This body carries a robot arm and turns the forces on it into strain. Datum: the mounting plate's top and the centre axis; angles from the front.

- Load: 650 N weight, 410 N m tilt, 127 N m twist.
- A 150 N sideways push, 0.5 m above the gauges, must give 25 microstrain.
- Holds eight gauges, 6 x 6 mm, and a 90 mm board on four M3, 78 mm circle.
- Plate: M10 pairs 23 mm apart, radius 129.5 mm, at 45, 180, 315°; 6 mm pins at that radius, 45 and 315°.
- Adapter: seats at 91 mm height, centred on 136 mm; twelve M8 on 118 mm, every 30° from 15°; 100 x 2 mm O-ring.
- Guard: bores 186 and 184 mm, O-rings at heights 41 and 75.5 mm; eleven M3 on 200 mm, every 30° from 15° but none at 195°, at height 32 mm.
- Socket block: two M4 at x = -99, y = -45 and -27 mm, same height.
- 400 yearly.

Strain must be large enough to read and stress low enough to last, so the whole load passes through four small posts. They are what remains of a turned wall, 183 mm outside and 167 mm inside, when windows are milled beside them. Each is 8 x 8 mm and 28 mm high.

The push makes 75 N m. Over the 175 mm between opposite posts that is 429 N, or 6.7 MPa and 32 microstrain. Its shear bends the posts, which gives 14 at the gauges of the other two. The gauges sit 7.5 mm above the windows' lower edge, near the post's foot where bending is greatest, yet clear of the 4.2 mm corner radius.

At full load I estimate 120 MPa. Quenched and tempered 42CrMo4 stands that, and one piece has no joints to slip and spoil the zero.

Three feet sit on the plate without rocking; the belly between them is 6 mm clear. The outside steps down toward the top, so the guard slides on from above.

The model, in build123d:

```python
"""Sensor body."""

import math
from functools import cache
from typing import NamedTuple
from build123d import *

STACK_H = 127  # force sensor and adapter
PITCH = {3: 0.5, 4: 0.7, 5: 0.8, 6: 1, 8: 1.25, 10: 1.5}
TAP_DRILL = {3: 2.5, 4: 3.3, 5: 4.2, 6: 5, 8: 6.8, 10: 8.5}
CLEARANCE = {3: 3.4, 4: 4.5, 5: 5.5, 6: 6.6, 8: 9, 10: 11, 12: 13.5}
FINE_CLEARANCE = {3: 3.2}  # ISO 273
COUNTERBORE = {3: 6, 4: 8, 5: 10, 6: 11, 8: 15, 10: 18, 12: 20}
LEAD_IN = 0.5
PIN_PRESS, PIN_PLAY = 0.02, 0.02  # holes reamed under and over a pin's size
REAMED = 12  # larger fits are bored
MIDDLE = [(0, 0)]


def polar(r, angle, about=(0, 0)):
    return about[0] + r * math.cos(math.radians(angle)), about[1] + r * math.sin(math.radians(angle))


def ring(pcd, holes, start=0, about=(0, 0)):
    return [polar(pcd / 2, start + 360 * k / holes, about) for k in range(holes)]


def grid(us, vs, about=(0, 0)):
    return [(about[0] + u, about[1] + v) for u in us for v in vs]


def both(half):
    return -half, half


class Bolts(NamedTuple):
    """Like screws along an axis: their heads bear at seat, and their threads begin at face."""
    m: int
    length: float
    axis: str
    points: list
    seat: float
    face: float
    standard: str = "ISO4762"
    narrow: float = 0  # a counterbore under the usual size, over a hole of the fine series

    @property
    def clearance(self):
        return (FINE_CLEARANCE if self.narrow else CLEARANCE)[self.m]

    @property
    def counterbore(self):
        return self.narrow or COUNTERBORE[self.m]

    @property
    def way(self):
        return 1 if self.face > self.seat else -1

    @property
    def thread_end(self):
        return self.seat + self.way * (self.length + 2 * PITCH[self.m])

    @property
    def drill_end(self):
        return self.thread_end + self.way * 2 * PITCH[self.m]


class Seat(NamedTuple):
    """Round holes from mouth to floor; a fit is H7, with a lead-in."""
    axis: str
    points: list
    d: float
    mouth: float
    floor: float
    fit: bool = False


SENSOR_FLATS, SENSOR_Z = 214, (6, 32)  # eight-sided bottom plate
FEET, FOOT_HALF, FOOT_NECK, FOOT_TIP = (45, 180, 315), 23, (103, 116), 140
NECK_Z, TOE, TOE_Z = 14, 119, 22
TOE_R, TOE_WASHER = 129.5, (10.5, 20, 2)
SENSOR_BOLTS = Bolts(10, 45, "z", [polar(v, a + 90, polar(TOE_R, a)) for a in FEET for v in both(11.5)], TOE_Z + TOE_WASHER[2], 0)
LOCATING_PIN = (6, 16)
TOE_PINS = [polar(TOE_R, a) for a in FEET[::2]]


def pin_holes(points, face, way):
    """A locating pin is pressed into the lower piece, and slips into the upper one."""
    d, length = LOCATING_PIN
    if way < 0:
        return Seat("z", points, d - PIN_PRESS, face, face - length / 2, True)
    return Seat("z", points, d + PIN_PLAY, face, face + length / 2 + 1, True)


SENSOR_STEPS = ((185.9, 44), (183, 79), (160, 88), (136, 91))  # diameter and top of lower ring, posts, top ring, bolt ring
SENSOR_MOUTH, CHAMBER_D, CHAMBER_Z = 100, 167, (36, 72)
POST_W, WINDOW_END, WINDOW_Z, WINDOW_R = 8, 70, (SENSOR_STEPS[0][1], CHAMBER_Z[1]), 4.2
STANDOFFS = Bolts(3, 7, "z", ring(78, 4, 45), CHAMBER_Z[0] + 1, CHAMBER_Z[0])
GUARD_D, GUARD_Z, GUARD_FLANGE = 190, (SENSOR_Z[1], 79), (208, 35)  # the flange's diameter and top
GUARD_SCREWS = Bolts(3, 8, "z", ring(200, 12, 225)[:-1], GUARD_FLANGE[1], GUARD_Z[0])  # the socket block stands in the place of the twelfth
GUARD_RINGS = ((182, 2.5), (180, 2.5))
GUARD_RING_Z = (41, 75.5)
GUARD_GROOVE = 3.15
GUARD_ROOTS = [bore + 0.2 for bore, _ in GUARD_RINGS]
SOCKET = (-36, 55)  # y and z of the sensor's socket
BLOCK_TOP = 77
BLOCK_SCREWS = Bolts(4, 50, "z", grid((-99,), both(9), (0, SOCKET[0])), BLOCK_TOP - 4, SENSOR_Z[1])
SENSOR_TOP = SENSOR_STEPS[-1][1]
WELL_Z = 106
ADAPTER_BOLTS = Bolts(8, 25, "z", ring(118, 12, 15), WELL_Z, SENSOR_TOP)
MOUTH_REBATE = (105.6, SENSOR_TOP - 1.5)
ADD = Mode.ADD
CUT = Mode.SUBTRACT


def station(axis, at):
    """The sketch plane across an axis: (y, z) across x, (x, z) across y, (x, y) across z."""
    return {"x": Plane.YZ.offset(at), "y": Plane.XZ.offset(-at), "z": Plane.XY.offset(at)}[axis]


def point(axis, p, at):
    return station(axis, at).from_local_coords(tuple(p))


def along(axis, way=1):
    return point(axis, (0, 0), way)


def facing(axis, p, at, way=1, turn=0):
    """The place of a part whose own z runs along an axis."""
    return Plane(point(axis, p, at), x_dir=point(axis, polar(1, turn), 0), z_dir=along(axis, way)).location


def rods(axis, points, d, a, b, mode=ADD):
    add([Solid.make_cylinder(d / 2, abs(b - a), Plane(facing(axis, p, min(a, b), 1, 7))) for p in points], mode=mode, clean=False)


def bores(axis, points, d, a, b):
    rods(axis, points, d, a, b, CUT)


def slab(axis, sketch, a, b, mode=ADD, taper=0):
    face = (station(axis, a) * sketch).face()
    way = along(axis, math.copysign(1, b - a))
    extrude(face if face.normal_at().dot(way) > 0 else -face, amount=abs(b - a), dir=way, taper=taper, mode=mode, clean=False)


def rounded(corners):
    """A closed outline through (u, v) or (u, v, corner radius)."""
    with BuildSketch() as outline:
        with BuildLine():
            Polyline(*(c[:2] for c in corners), close=True)
        make_face()
        for u, v, r in (c for c in corners if len(c) > 2 and c[2]):
            fillet(outline.vertices().sort_by_distance((u, v, 0))[0], r)
    return outline.sketch


def window(u, v, r=0):
    return rounded([(u[0], v[0], r), (u[1], v[0], r), (u[1], v[1], r), (u[0], v[1], r)])


def turned(profile, mode=ADD, axis="z"):
    """A solid of revolution through (diameter, place along the axis)."""
    outline = Wire.make_polygon([point(axis, (d / 2, 0), at) for d, at in profile])
    revolve(Face(outline), Axis((0, 0, 0), along(axis)), mode=mode)


def stepped(axis, points, profile):
    """Holes through (diameter, place along the axis)."""
    corners = [(0, profile[0][1]), *profile, (0, profile[-1][1])]
    hole = Solid.revolve(Face(Wire.make_polygon([(d / 2, 0, at) for d, at in corners])), 360, Axis.Z)
    return [facing(axis, p, 0, 1, 7) * hole for p in points]


def tapped(*sets):
    holes = []
    for b in sets:
        core = TAP_DRILL[b.m]
        holes += stepped(b.axis, b.points, [(b.m, b.face - b.way * 0.01), (b.m, b.thread_end), (core, b.thread_end), (core, b.drill_end)])
    add(holes, mode=CUT, clean=False)


def cleared(*sets, sunk=0):
    """Clearance holes, with counterbores of that depth."""
    holes = []
    for b in sets:
        d, head = b.clearance, b.counterbore
        mouth = [(head, b.seat - b.way * sunk), (head, b.seat), (d, b.seat)] if sunk else [(d, b.seat - b.way * 0.01)]
        holes += stepped(b.axis, b.points, [*mouth, (d, b.face + b.way * 0.01)])
    add(holes, mode=CUT, clean=False)


def seats(holes):
    for s in holes:
        way = math.copysign(1, s.floor - s.mouth)
        mouth = [(s.d + 2 * LEAD_IN, s.mouth), (s.d, s.mouth + way * LEAD_IN)] if s.fit else [(s.d, s.mouth - way * 0.01)]
        drill = round(s.d - 0.2, 1)
        past = [(drill, s.floor), (drill, s.floor + way)] if s.fit and s.d <= REAMED else []  # the drill goes past the reamer
        add(stepped(s.axis, s.points, [*mouth, (s.d, s.floor), *past]), mode=CUT, clean=False)


def sensor_outline():
    """The eight-sided plate with its three feet."""
    corners = []
    for a in range(0, 360, 45):
        if a in FEET:
            half = [(SENSOR_FLATS / 2, FOOT_HALF, 10), (FOOT_TIP - 5, FOOT_HALF, 0), (FOOT_TIP, FOOT_HALF - 5, 0)]
            corners += [(*polar(s * v, a + 90, polar(u, a)), r) for s in (-1, 1) for u, v, r in half[::-s]]
        corners.append(polar(SENSOR_FLATS / 2 / math.cos(math.pi / 8), a + 22.5))
    return rounded(corners)


def foot_band(angle, reach):
    return Rot(0, 0, angle) * window(reach, both(70))


def sensor_window(side):
    """Half a window, beside a post."""
    return window(sorted((side * POST_W / 2, side * WINDOW_END)), WINDOW_Z, WINDOW_R)


@cache
def sleeve(bore, d, length):
    with BuildPart() as part:
        turned([(bore, 0), (d, 0), (d, length), (bore, length)])
    return part.part


with BuildPart() as part:
    slab("z", sensor_outline(), 0, SENSOR_Z[1])
    with BuildSketch() as belly:  # only the feet touch the plate
        Circle(FOOT_TIP + 10)
        add([foot_band(a, (FOOT_NECK[1], FOOT_TIP + 20)) for a in FEET], mode=CUT)
    extrude(belly.sketch, amount=SENSOR_Z[0], mode=CUT)
    for a in FEET:
        slab("z", foot_band(a, FOOT_NECK), 0, NECK_Z, CUT)
        slab("z", foot_band(a, (TOE, FOOT_TIP + 1)), TOE_Z, SENSOR_Z[1], CUT)
    for d, top in SENSOR_STEPS:
        rods("z", MIDDLE, d, SENSOR_Z[1], top)
    bores("z", MIDDLE, SENSOR_MOUTH, CHAMBER_Z[0], STACK_H)
    bores("z", MIDDLE, CHAMBER_D, *CHAMBER_Z)
    bores("z", MIDDLE, *MOUTH_REBATE, STACK_H)
    for root, z in zip(GUARD_ROOTS, GUARD_RING_Z):
        add(Pos(0, 0, z - GUARD_GROOVE / 2) * sleeve(root, GUARD_D, GUARD_GROOVE), mode=CUT)
    for axis in "xy":
        for side in both(1):
            slab(axis, sensor_window(side), -100, 100, CUT)
    cleared(SENSOR_BOLTS)
    seats([pin_holes(TOE_PINS, 0, 1)])
    tapped(ADAPTER_BOLTS, STANDOFFS, BLOCK_SCREWS, GUARD_SCREWS)

result = part.part.clean()
```
